Design the finger lever of an eyelash curler. It turns 49.5° on a pin and lifts a wire link. The datum is the pivot, on the middle plane.

- **Cheeks:** the lever turns between faces 1.8 mm to each side. They are strips 4.9 mm wide, centred on the pivot. With the curler shut, the lever stands 29.5° off square to them, its finger end down.
- **Pin:** 2.8 mm diameter from the left cheek to 0.65 mm right of the middle, then 1.9 mm as far as the right cheek.
- **Link:** a 1.7 mm wire crosses the lever 10 mm from the pivot. It is already bent to a 3 mm radius there, with 2.2 mm collars on its ends, when the lever goes on.
- **Finger loop:** centred 39.8 mm beyond the pivot from the link and 26.2 mm below that line. A glued liner with a 2.6 mm half-round groove follows its 24.2 mm circle.

The finger pulls with up to 15 N, 42 mm from the pivot. Sideways, 1 N may move the loop 3 mm at most. Bright finish, bathroom use, 500,000 a year.

The pin's step sits 0.65 mm right of the middle, so a flat from there to 1.65 mm is guided between step and cheek with 0.15 mm of play. That limits the side movement. A matching flat on the left completes a fork, and the 1.3 mm between them leaves room for the swaging die.

Both flats are the ends of one 2.5 mm S355 wire that runs round the finger and back. They are swaged to 1 × 4.9 mm, which keeps the wire's area.

The knee, where the round wire starts, carries 15 × 39 = 585 N·mm over two wires of 1.53 mm³, about 190 MPa against 355. Its tight 3 mm bend adds to that locally, so a sample should be pulled.

The pivot holes are 2.9 mm on the left and 2.0 mm on the right. The link holes are 2.5 mm, to pass the collar and then the bend; this costs 0.8 mm of play across the thrust.

The wire is bent, swaged and pierced on the bender, the tip is milled round, and the lever is chrome plated.

The model, in CadQuery:

```python
"""Lever."""

from math import cos, radians, sin, tan
import cadquery as cq

WIRE = 2.5
FLAT_T, FLAT_W, FLAT_RUN = 0.4 * WIRE, 1.96 * WIRE, 1.2 * WIRE  # a swaged flat and its run-out
LEVER_GAP = 1.3  # room between the lever's flats for the swaging die
LEVER_X, LEVER_OUT = (LEVER_GAP + WIRE) / 2, LEVER_GAP / 2 + FLAT_T
ARM = 10
LEVER_FLAT, KNEE, KNEE_R, KNEE_ANGLE = 4.4, 9.1, 3, 58
LOOP_W, LOOP_R, THROAT_R = 24.2, 12, 11
LOOP_LEAD_ANGLE, LOOP_TOP_ANGLE, LOOP_SLANT = 45, 29, 6
LEVER_THROAT = 18
BODY_HOLE = 2.9
PIVOT_HOLE = 2
PUSH_HOLE = 2.5
LEAD = LOOP_W / 2 * tan(radians(LOOP_LEAD_ANGLE / 2))
LOOP_RISE = LEAD + LOOP_W / 2 * tan(radians(45 + LOOP_TOP_ANGLE / 2))
LOOP = [(0, 0), (LOOP_W / 2 - LEAD, LEAD - LOOP_W / 2), (LOOP_W, LEAD - LOOP_W / 2),
        (LOOP_W, LOOP_RISE - LOOP_W * tan(radians(LOOP_TOP_ANGLE))), (0, LOOP_RISE)]
LOOP_RADII = [LOOP_R] * 4 + [THROAT_R]


def loop_plane(top, throat, lean, side):
    """The plane of a loop whose shank leans down from top. It slants, so that the wire comes back beside itself."""
    lean, slant = radians(lean), radians(LOOP_SLANT)
    down = cq.Vector(0, sin(lean), -cos(lean))
    outward = cq.Vector(0, side * cos(lean), side * sin(lean))
    up = down * -cos(slant) - cq.Vector(sin(slant), 0, 0)
    middle = top + down * (throat + LOOP_RISE / 2)
    return cq.Plane(middle - up * (LOOP_RISE / 2), outward, outward.cross(up))


LEVER_LOOP = loop_plane(cq.Vector(0, -KNEE, 0), LEVER_THROAT, KNEE_ANGLE - 90, -1)


def way_back(corners):
    return [cq.Vector(-p.x, p.y, p.z) for p in corners[::-1]]


def lever_line(end):
    arm = [cq.Vector(LEVER_X, end, 0), cq.Vector(LEVER_X, -KNEE, 0)]
    return [*arm, *map(LEVER_LOOP.toWorldCoords, LOOP), *way_back(arm)], [KNEE_R, *LOOP_RADII, KNEE_R]


def bent_wire(corners, radii, d=WIRE):
    edges, start = [], corners[0]
    for before, corner, after, r in zip(corners, corners[1:], corners[2:], radii):
        back, ahead = (before - corner).normalized(), (after - corner).normalized()
        half = back.getAngle(ahead) / 2
        bend_start = corner + back * (r / tan(half))
        bend_end = corner + ahead * (r / tan(half))
        bend_middle = corner + (back + ahead).normalized() * (r / sin(half) - r)
        edges.append(cq.Edge.makeLine(start, bend_start))
        edges.append(cq.Edge.makeThreePointArc(bend_start, bend_middle, bend_end))
        start = bend_end
    edges.append(cq.Edge.makeLine(start, corners[-1]))
    section = cq.Plane(corners[0], cq.Vector(1, 0, 0), corners[1] - corners[0])
    return cq.Workplane(section).circle(d / 2).sweep(cq.Wire.assembleEdges(edges))


def swaged_end(root, way, length, flush=0):
    """From the round wire at root: the run-out, then a flat, centred or flush with the wire's +x or -x side."""
    start = cq.Plane(root, cq.Vector(1, 0, 0), way)
    ring = cq.Edge.makeCircle(WIRE / 2, angle1=45, angle2=135)
    for quarter in range(1, 4):
        arc = cq.Edge.makeCircle(WIRE / 2, angle1=45 + 90 * quarter, angle2=135 + 90 * quarter)
        ring = ring.fuse(arc).clean()
    disc = cq.Face.makeFromWires(cq.Wire.assembleEdges(ring.Edges())).clean()
    round_wire = disc.moved(cq.Location(start)).outerWire()
    flat = (
        cq.Workplane(start)
        .workplane(offset=FLAT_RUN)
        .center(flush * (WIRE - FLAT_T) / 2, 0)
        .rect(FLAT_T, FLAT_W)
    )
    run_out = cq.Solid.makeLoft([round_wire, flat.val()], True)
    return cq.Workplane(obj=run_out).union(flat.extrude(length))


corners, radii = lever_line(-LEVER_FLAT - FLAT_RUN)
lever = bent_wire(corners, radii)
for root, side in (corners[0], 1), (corners[-1], -1):
    lever = lever.union(swaged_end(root, cq.Vector(0, 1, 0), LEVER_FLAT + ARM, flush=-side))
    lever = lever.union(
        cq.Workplane("YZ")
        .workplane(offset=side * LEVER_GAP / 2)
        .moveTo(ARM, 0)
        .circle(FLAT_W / 2)
        .extrude(side * FLAT_T)
    )
lever = (
    lever
    .cut(cq.Workplane("YZ").circle(PIVOT_HOLE / 2).extrude(2 * LEVER_OUT, both=True))
    .cut(cq.Workplane("YZ").moveTo(ARM, 0).circle(PUSH_HOLE / 2).extrude(2 * LEVER_OUT, both=True))
    .cut(cq.Workplane("YZ").circle(BODY_HOLE / 2).extrude(-LEVER_OUT))
)

result = lever
```
